Three posts hold cables above a moving linkage in a robot. Two carry an aluminium bridge, 3 mm thick; the third carries a cable clip at the same height.

Measured from the top of the chassis floor, which is 8 mm steel, the bridge's underside is at 138 mm. The floor can be reached from below and the bridge from above. Beside the two bridge posts a hexagonal shaft turns; its corners come within 7.8 mm of the post's axis. Beside the clip's post stands a bearing block, with its face 7 mm from that post's axis. Nothing else limits the room.

The posts carry the leads' weight, about 2 kg in all, and an occasional tug during service. The leads stay tied and don't move. Indoor and dry. That makes 600 posts a year.

The bearing block sets the diameter: a 12 mm post stays 1 mm clear of it, and a 14 mm one would touch. From the turning shaft's corners a 12 mm post stays 1.8 mm clear. I take 12 mm aluminium bar, cut it to 138 mm, face it, and drill and tap both ends on the lathe.

Each end has an M5 thread 14 mm deep. A 20 mm screw through the 8 mm floor then engages over 12 mm, and a 12 mm screw through the bridge over 9 mm. Both bottom on their heads, not in the holes. The core is drilled deeper than the thread, so the tap has room to run out.

A plain round post needs no orientation when it is fitted, and the same part serves bridge and clip.

The part in OpenSCAD (millimetres):

```openscad
// Cable post.

$fn = 96;

CLEARANCE = 24;
BASE_T = 8;
FLOOR = CLEARANCE + BASE_T;
POST_D = 12;
BRIDGE_Z = 170;
POST_TAP = 14;
TAP_PITCH = [[3, 0.5], [4, 0.7], [5, 0.8], [6, 1], [8, 1.25], [10, 1.5]];
eps = 0.01;

length = BRIDGE_Z - FLOOR;

// The room of a tapped hole under z = 0, with its core hole four pitches deeper.
module blind_thread(size, depth) {
    pitch = lookup(size, TAP_PITCH);
    core = (size - pitch) / 2;
    floor_z = depth + 4 * pitch;
    rotate_extrude()
        polygon([
            [0, eps],
            [size / 2, eps],
            [size / 2, -depth],
            [core, -depth],
            [core, 0.6 * core - floor_z],
            [0, -floor_z]
        ]);
}

difference() {
    cylinder(d = POST_D, h = length);
    rotate([180, 0, 0]) blind_thread(5, POST_TAP);
    translate([0, 0, length]) blind_thread(5, POST_TAP);
}
```
